On the output of a sealed strain wave gear, 6,000 of these covers a year clamp the internal gear ring and carry the customer's tool, at 35 N m of torque and 60 N m of tilt. Measured upward from the cover's lower edge, the gear ring is 49.98 mm across with its top face at 2.5 mm, and has a 37.98 mm collar up to 3.5 mm with a 38 x 0.6 O-ring round it; M3 threads wait beneath at twelve places on a 44 mm circle, eight for the tool's screws and four, at right angles, for holding the cover. The tool sits on a face at 8 mm and centres on 36 h7 up to 15.5 mm, while inside a 32 x 7 ball bearing slides from 3 to 10 mm and pushes up with as much as 200 N, and a 30 x 4.5 lip seal closes the top round a 20 mm shaft.

Three things must share one axis: the gear ring, the shaft bearing and the tool. The cover is turned from a C45 slug, with the 50 mm skirt bore and the 32.01 mm bearing seat cut in one chucking.

The skirt reaches 2.5 mm down over the gear ring and has 2 mm of wall, giving 54 mm outside. Above the bearing a 0.8 mm web takes the push: 200 N over its 30 mm shear circle is under 3 MPa. The seal sits over the web, sunk by 0.2 mm.

All twelve places are drilled 3.5 mm. Four get counterbores 6.5 wide and 3.3 deep, so 3 mm cap heads stay below the tool's face. Steel suits these heads, since a fully tightened M3 presses with about 235 MPa. A shallow step at 39.7 mm makes the O-ring's gland.

The part in build123d (millimetres):

```python
"""Small cover. Origin: the middle of the skirt's edge."""

from build123d import *

EDGE = 0.5
BLEND = 1  # on the boss's top edge
LEAD_IN = 0.3
SLIDE_PLAY = 0.01
BOLT_HOLE_D, BOLT_MOUTH_D = 3.5, 3.8
COUNTERBORE_D = 6.5
COVER_SCREWS = 4
OUTPUT_PCD, OUTPUT_PLACES = 44, 12
BOSS_D = 36
BEARING_D = 32
BEARING_SEAT_D = BEARING_D + SLIDE_PLAY  # 32 H7: the bearing's outer ring slides
SHAFT_SEAL_D, SHAFT_SEAL_W = 30, 4.5
SEAL_SUNK = 0.2
SEAL_SEAT_DEPTH = SHAFT_SEAL_W + SEAL_SUNK
WEB_BORE, WEB_T = 28, 0.8  # between seal and ball bearing
GLAND_D, GLAND_DEPTH = 39.7, 0.45
SPLINE_D = 50
SMALL_D, SMALL_H, SMALL_BOSS_H = 54, 8, 7.5
SMALL_COUNTERBORE_DEPTH = 3.3
SKIRT_H = 2.5
RECESS_D, RECESS_DEPTH = 38.2, 1.2


def chamfered(corners):
    """(radius, z) points of a turned contour from its corners: (diameter, z) or (diameter, z, chamfer)."""
    spots = [Vector(corner[0] / 2, corner[1]) for corner in corners]
    points = []
    for k, (spot, corner) in enumerate(zip(spots, corners)):
        sides = (spots[k - 1], spots[(k + 1) % len(spots)])
        points += [spot + (side - spot).normalized() * corner[2] for side in sides] if corner[2:] else [spot]
    return [(point.X, point.Y) for point in points]


def half_section(*corners):
    with BuildSketch(Plane.XZ) as sketch:
        with BuildLine():
            Polyline(chamfered(corners), close=True)
        make_face()
    return sketch.sketch


top = SMALL_H + SMALL_BOSS_H
seal_floor = top - SEAL_SEAT_DEPTH
with BuildPart() as cover:
    revolve(half_section(
        (SPLINE_D, 0, LEAD_IN), (SMALL_D, 0, EDGE), (SMALL_D, SMALL_H, LEAD_IN), (BOSS_D, SMALL_H),
        (BOSS_D, top), (SHAFT_SEAL_D, top, LEAD_IN), (SHAFT_SEAL_D, seal_floor), (WEB_BORE, seal_floor),
        (WEB_BORE, seal_floor - WEB_T), (BEARING_SEAT_D, seal_floor - WEB_T), (BEARING_SEAT_D, SKIRT_H + RECESS_DEPTH, LEAD_IN),
        (RECESS_D, SKIRT_H + RECESS_DEPTH), (RECESS_D, SKIRT_H + GLAND_DEPTH), (GLAND_D, SKIRT_H + GLAND_DEPTH),
        (GLAND_D, SKIRT_H), (SPLINE_D, SKIRT_H)))
    fillet(cover.faces().sort_by(Axis.Z)[-1].outer_wire().edges(), BLEND)
    with Locations((0, 0, SMALL_H)), PolarLocations(OUTPUT_PCD / 2, OUTPUT_PLACES):
        CounterSinkHole(BOLT_HOLE_D / 2, BOLT_MOUTH_D / 2, counter_sink_angle=90)
    with Locations((0, 0, SMALL_H)), PolarLocations(OUTPUT_PCD / 2, COVER_SCREWS):
        Hole(COUNTERBORE_D / 2, SMALL_COUNTERBORE_DEPTH)

result = cover.part
```
